This link joins the shoulder and elbow drives of an indoor robot arm. Datum: the shoulder axis in the plane of both drives' output faces; x runs to the elbow, z away from the drives.

- Shoulder: 160 mm spigot, twelve M10 on a 130 circle from 15°, 10 mm dowel at radius 65, 0°.
- Elbow, x = 770: 118 mm spigot, nine M10 on a 92 circle from 0°, 10 mm dowel at radius 46, 20°.
- Spigots stand 3 mm into the link. Screws enter from the +z side. They are M10 x 40, and their heads lie on steel rings 5 mm thick, 150 mm across at the shoulder and 112 at the elbow.
- Peak torque: 2,770 N m at the shoulder, 1,020 at the elbow.
- A 31 mm conduit must run protected between the joints. Its two clamps stand at x = 98, z = 25 and at x = 632, z = 33, each on two M5 at y = ±25.
- Each hub has a G1/8 grease outlet on its axis. An M5 earth screw sits at x = 0, y = 24. A 6 mm pin sets each joint's zero through the link, at radius 118, 17° from the shoulder axis and at radius 88, 160° from the elbow axis.
- Fixed 40 mm round buffers, at z = 0 to 40, lie 156 and 185 mm from the shoulder axis. At the ends of travel they are 45.5° and 34.5° off the centreline. The link meets them 1 to 3° later.
- A 44 mm steel bush, 36 long, at x = 655 takes 26 kN sideways. The force acts on its pin at z = -25, 22 mm outside the link's face.
- 200 a year.

The link must be light, stiff and hollow, so I cast it in A356 round a sand core. Large scoops over both hubs carry the core. Later they let the conduit in and out and give access to the hub screws.

The narrowest section, at x = 420, is 112 x 74 mm with walls of 10 to 12 mm. Its section modulus is about 79 cm³, so even the full shoulder peak bends it with only 2,770 / 79 = 35 MPa.

Both pilots are cut in one set-up, which keeps the axes parallel. The hub floors are 18 mm thick. Each dowel gets a radial slot, so the pilot alone centres the link and the dowel only clocks it.

The buffers set the width near the shoulder. With a half width of 87 mm at x = 115, the forward buffer is met about 1.7° past the travel.

At x = 655 a solid pad spans the arm from wall to wall and holds the bush over its full length. The bush presses on it with 26,000 / (44 x 36) = 16 MPa, and its tilting adds 26,000 x (22 + 18) x 6 / (44 x 36²) = 109 MPa. That makes about 126 MPa, which A356 does not bear as cast. The casting must be treated to T6 before it is machined, and then yields at about 165 MPa.

The model, in FreeCAD:

```python
"""Upper arm, from the shoulder axis (J2) to the elbow axis (J3)."""

import math
import FreeCAD as App
import Part
from FreeCAD import Vector

UPPER_ARM_L = 770  # J2 to J3
DRAFT = 2  # degrees on castings
STOCK = 3  # machining stock on castings
LEAD = 0.6  # lead-in chamfer of pilots and seats
PORT_D = 9.73
PITCH = {5: 0.8}
CLEARANCE = {10: 11}
ZERO_PIN_D = 6


def polar(r, angle, about=(0, 0)):
    return about[0] + r * math.cos(math.radians(angle)), about[1] + r * math.sin(math.radians(angle))


def ring(pcd, count, start=0):
    return [polar(pcd / 2, start + 360 * k / count) for k in range(count)]


def through(x, y, d, depth):
    """A hole from z = 0 up through depth."""
    return Part.makeCylinder(d / 2, depth + 0.4, Vector(x, y, -0.2))


def tapped(x, y, z, m, length, grip):
    """A blind tapped hole down from z, and its core."""
    depth = math.ceil(length - grip + 1.5 * PITCH[m])
    drilled = depth + 3 * PITCH[m]
    return [Part.makeCylinder(m / 2, depth + 0.2, Vector(x, y, z - depth)),
            Part.makeCylinder((m - PITCH[m]) / 2, drilled, Vector(x, y, z - drilled))]


def seat(x, z, d, depth):
    """A bore from z up, with a lead-in."""
    return [Part.makeCylinder(d / 2, depth, Vector(x, 0, z)),
            Part.makeCone(d / 2 + LEAD + 0.2, d / 2, LEAD + 0.2, Vector(x, 0, z - 0.2))]


def outline(arcs):
    """Arcs, each given by three points, joined in a ring by straight lines."""
    edges = []
    for a, b in zip(arcs, [*arcs[1:], arcs[0]]):
        edges += [Part.Arc(*a).toShape(), Part.LineSegment(a[2], b[0]).toShape()]
    return Part.Wire(edges)


def oblong(x0, x1, y0, y1, r, z):
    """A rectangle with round corners."""
    middles = [(x1 - r, y1 - r), (x0 + r, y1 - r), (x0 + r, y0 + r), (x1 - r, y0 + r)]
    return outline([[Vector(*polar(r, 90 * k + turn, c), z) for turn in (0, 45, 90)] for k, c in enumerate(middles)])


def lobes(a, ra, b, rb, z):
    """Two circles and their common tangents."""
    way = math.degrees(math.atan2(b[1] - a[1], b[0] - a[0]))
    side = math.degrees(math.acos((ra - rb) / math.dist(a, b)))
    first = [Vector(*polar(ra, angle, a), z) for angle in (way + side, way + 180, way - side)]
    second = [Vector(*polar(rb, angle, b), z) for angle in (way - side, way, way + side)]
    return outline([first, second])


def spline(points, ways):
    """A cubic through 13 points at even parameters, with the given derivatives at its ends."""
    second, last = points[0] + ways[0] * (1 / 3), points[-1] - ways[1] * (1 / 3)
    diagonal = [3.5, *[4.0] * 9, 3.5]
    inner = [p * 6 for p in points[1:-1]]
    inner[0] = inner[0] - second * 1.5
    inner[-1] = inner[-1] - last * 1.5
    for k in range(1, 11):
        inner[k] = inner[k] - inner[k - 1] * (1 / diagonal[k - 1])
        diagonal[k] -= 1 / diagonal[k - 1]
    inner[10] = inner[10] * (1 / diagonal[10])
    for k in range(9, -1, -1):
        inner[k] = (inner[k] - inner[k + 1]) * (1 / diagonal[k])
    curve = Part.BSplineCurve()
    curve.buildFromPolesMultsKnots([points[0], second, *inner, last, points[-1]], [4, *[1] * 11, 4], [float(k) for k in range(13)], False, 3)
    return curve.toShape()


def skin_section(x, y0, y1, z0, z1, n, mid, slope):
    """The outline across X at x: y0 to y1 wide at height mid, z0 to z1 high. n: 2 an ellipse, 3 full, 6 nearly square; (above, below). Both halves lean in from mid by slope, the draft."""
    y, half, edges = (y0 + y1) / 2, (y1 - y0) / 2, []
    for high, power in zip((z1 - mid, z0 - mid), n):
        lean = min(slope * abs(high), 0.6 * half)
        turns = [k * math.pi / 400 for k in range(401)]
        rise = [abs(math.sin(t)) ** (2 / power) if 0 < k < 400 else 0 for k, t in enumerate(turns)]
        fine = [Vector(x, y + (half - lean * r) * math.copysign(abs(math.cos(t)) ** (2 / power), math.cos(t)), mid + high * r) for t, r in zip(turns, rise)]
        run = [0]
        for a, b in zip(fine, fine[1:]):
            run.append(run[-1] + (b - a).Length)
        points, i = [fine[0]], 0
        for k in range(1, 12):
            s = run[-1] * k / 12
            while run[i + 1] <= s:
                i += 1
            points.append(fine[i] + (fine[i + 1] - fine[i]) * ((s - run[i]) / (run[i + 1] - run[i])))
        points.append(fine[-1])
        ways = [Vector(0, -lean, way * high).normalize() * (run[-1] / 12) for way in (1, -1)]
        edges.append(spline(points, ways))
    return Part.Wire(edges)


def rounded(s, depth):
    """Rows that close the end s over depth: a barrel about z, which narrows at its tip, for draft."""
    x, y0, y1, z0, z1, n, mid = s
    y, out = (y0 + y1) / 2, []
    for f in (0.12, 0.2, 0.3, 0.4, 0.5, 0.6, 0.7, 0.8, 0.87, 0.93, 0.97, 0.99, 1):
        fz = 1 - (1 - f) ** 4 * 1.3
        out.append((x + depth * (1 - math.sqrt(1 - f * f)), y + (y0 - y) * f, y + (y1 - y) * f, mid + (z0 - mid) * fz, mid + (z1 - mid) * fz, n, mid))
    return out


def even(rows):
    """Rows at even steps, on curves that pass through the given ones and never overshoot them: a loft through uneven sections bulges."""
    flat = [(*r[:5], *r[5], r[6]) for r in rows]
    steps = [math.hypot(b[0] - a[0], max(abs(v - u) for u, v in zip(a[1:5], b[1:5]))) for a, b in zip(flat, flat[1:])]
    rates = [[(v - u) / h for u, v in zip(a, b)] for a, b, h in zip(flat, flat[1:], steps)]
    slopes = [rates[0], *([2 * p * q / (p + q) if p * q > 0 else 0 for p, q in zip(a, b)] for a, b in zip(rates, rates[1:])), rates[-1]]
    out, count = [], min(max(round(sum(steps) / 15), 20), 40)
    for i in range(count):
        s, k = i * sum(steps) / (count - 1), 0
        while k < len(steps) - 1 and s > steps[k]:
            s, k = s - steps[k], k + 1
        t, h = s / steps[k], steps[k]
        r = [(1 + 2 * t) * (1 - t) ** 2 * a + t * (1 - t) ** 2 * h * p + t * t * (3 - 2 * t) * b + t * t * (t - 1) * h * q for a, b, p, q in zip(flat[k], flat[k + 1], slopes[k], slopes[k + 1])]
        out.append((*r[:5], (r[5], r[6]), r[7]))
    return out


def body(rows):
    """A smooth solid along X through rows (x, y0, y1, z0, z1, n, mid)."""
    rows = even(rows)
    near = [(rows[max(k - 1, 0)], rows[min(k + 1, len(rows) - 1)]) for k in range(len(rows))]
    steep = [min(math.hypot(1, max(abs(b[1] - a[1]), abs(b[2] - a[2])) / (b[0] - a[0])), 4) for a, b in near]
    sections = [skin_section(*r, math.tan(math.radians(DRAFT)) * s) for r, s in zip(rows, steep)]
    return Part.makeLoft(sections, True, False, False, 8)


OUTPUT_PILOT = 3  # each link takes so much of its reducer's output in a recess
SLOT_FLOAT, SLOT_FIT = 1, 0.02  # both dowels stand in radial slots, F7 wide: the pilot alone centres the link, and the dowel only clocks it
DOWEL_D = 10
SHOULDER_ZERO, ELBOW_ZERO = polar(118, 17), polar(88, 160)  # along and across the upper arm, from J2 and J3
ARM_PARTING = 26
ARM_ROWS = [(x, -w, w, z0, z1, (n, 6), ARM_PARTING) for x, w, z0, z1, n in [
    (-110, 110, 3, 44, 6), (45, 106, 3, 64, 4.5), (115, 87, 4, 92, 3.4), (190, 74, 4, 94, 3), (290, 63, 4, 86, 3), (420, 56, 4, 78, 3),
    (520, 59, 4, 81, 3), (600, 67, 4, 88, 3.2), (680, 76, 3, 66, 4), (740, 83, 3, 47, 5.5), (854, 84, 3, 42, 6)]]
ARM_ROOM_ROWS = [(x, -w, w, z0, z1, (3, 4), 30) for x, w, z0, z1 in [
    (82, 64, 19, 68), (120, 71, 15, 82), (190, 62, 15, 84), (290, 51, 15, 76), (420, 44, 15, 68), (520, 47, 15, 71), (600, 55, 15, 79), (660, 56, 15, 63), (706, 50, 19, 46)]]
THRUST_RING_T = 5
HUB_T = 23 - THRUST_RING_T
HUB_FLOOR = HUB_T + STOCK
SCOOPS = [((0, 0), 92, (92, 0), 54), ((UPPER_ARM_L, 0), 66, (640, 0), 46)]
ARM_HOLDERS = [(98, 25), (632, 33)]  # x, z
ARM_PADS = [(-14, 14, -35, 35, 11), (-14, 76, -66, 66, 6)]  # under the holders; the second spans the arm from wall to wall, and takes the stop's bush
# x, diameter of the reducer's output, its screws, radius and angle of its dowel
ARM_HUBS = [(0, 160, ring(130, 12, 15), (65, 0)), (UPPER_ARM_L, 118, ring(92, 9), (46, 20))]
ELBOW_STOP_X, ELBOW_BOSS_R = UPPER_ARM_L - 115, 30
STOP_BUSH_D = 44
STOP_BUSH_L = ARM_HOLDERS[1][1] + OUTPUT_PILOT


def upper_arm_skin():
    start, end = ARM_ROWS[0], ARM_ROWS[-1]
    skin = body([*rounded(start, start[2]), *ARM_ROWS[1:-1], *rounded(end, -end[2])[::-1]])
    bottom = -OUTPUT_PILOT - STOCK
    for x, r, blend in [*((x, out_d / 2 + 7, 10) for x, out_d, _, _ in ARM_HUBS), (ELBOW_STOP_X, ELBOW_BOSS_R, 6)]:
        skin = skin.fuse(Part.makeCone(r, r + 6, 18 - bottom, Vector(x, 0, bottom)))
        # where the boss meets the skin
        edges = [e for e in skin.Edges if e.Vertexes and all(r < math.hypot(v.X - x, v.Y) < r + 6 and bottom + 1 < v.Z < 17 for v in e.Vertexes)]
        skin = skin.makeFillet(blend, edges)
    return skin


def upper_arm_scoops():
    scoops = []  # the conduit goes in and out here, and the hub screws are reached
    lean = 105 * math.tan(math.radians(DRAFT))
    for a, ra, b, rb in SCOOPS:
        scoop = Part.makeLoft([lobes(a, ra, b, rb, HUB_FLOOR), lobes(a, ra - lean, b, rb - lean, HUB_FLOOR + 105)], True, True)
        scoops.append(scoop.makeFillet(5, [e for e in scoop.Edges if abs(e.CenterOfMass.z - HUB_FLOOR) < 0.01]))
    return scoops


def upper_arm_room():
    pads = []
    for (x, z), (x0, x1, y0, y1, r) in zip(ARM_HOLDERS, ARM_PADS):
        lean = (z - 5 + STOCK) * math.tan(math.radians(DRAFT))
        pads.append(Part.makeLoft([oblong(x + x0, x + x1, y0, y1, r, 5),
                                   oblong(x + x0 + lean, x + x1 - lean, y0 + lean, y1 - lean, r - lean, z + STOCK)], True, True))
    return body(ARM_ROOM_ROWS).fuse(upper_arm_scoops()).cut(pads)


# machined faces
flats = []
for x, w in [(ELBOW_STOP_X, 2 * ELBOW_BOSS_R + 8), *((x, out_d + 24) for x, out_d, _, _ in ARM_HUBS)]:
    flats.append(Part.makeBox(w, w, STOCK + 1, Vector(x - w / 2, -w / 2, -OUTPUT_PILOT - STOCK - 1)))
for x, z in ARM_HOLDERS:
    flats.append(Part.Face(oblong(x - 15, x + 15, -36, 36, 11, z)).extrude(Vector(0, 0, STOCK + 1)))

# pilots, hub floors and the seat of the stop's bush
bores = seat(ELBOW_STOP_X, -OUTPUT_PILOT, STOP_BUSH_D, STOP_BUSH_L + STOCK + 1)
for x, out_d, _, _ in ARM_HUBS:
    bores += seat(x, -OUTPUT_PILOT, out_d, OUTPUT_PILOT)
    bores.append(Part.makeCylinder((out_d - 4) / 2, STOCK + 0.2, Vector(x, 0, HUB_T)))

holes = []
for hub, _, screws, _ in ARM_HUBS:
    holes += [through(hub + x, y, CLEARANCE[10], HUB_T) for x, y in screws]
    holes.append(through(hub, 0, PORT_D, HUB_T))  # for the old grease of J2 and J3
for x, z in ARM_HOLDERS:
    for y in (-25, 25):
        holes += tapped(x, y, z, 5, 45, 35)
holes += tapped(0, 24, HUB_T, 5, 10, 1)  # earth bolt, set dry, on a toothed washer and bare metal
for hub, (x, y), pad in zip(ARM_HUBS, (SHOULDER_ZERO, ELBOW_ZERO), ARM_HOLDERS):
    holes.append(through(hub[0] + x, y, ZERO_PIN_D, pad[1] + STOCK))
holes += [through(x, y, 8.5, 24) for x in (128, 606) for y in (-16, 16)]  # drains; they also hold the casting on the mill

# dowel slots, drawn out along the radius
slots = []
for x, _, _, (radius, angle) in ARM_HUBS:
    r = (DOWEL_D + SLOT_FIT) / 2
    reach = (DOWEL_D + 2 * SLOT_FLOAT) / 2 - r
    a, b = polar(radius - reach, angle, (x, 0)), polar(radius + reach, angle, (x, 0))
    slots.append(Part.Face(lobes(a, r, b, r, 0)).extrude(Vector(0, 0, DOWEL_D + 1)))
    slots.append(Part.makeLoft([lobes(a, r + LEAD, b, r + LEAD, 0), lobes(a, r, b, r, LEAD)], True, True))

arm = upper_arm_skin().cut(upper_arm_room())
for tools in (flats, bores, holes, slots):
    arm = arm.cut(tools)

result = arm.removeSplitter()
Part.show(result)
```
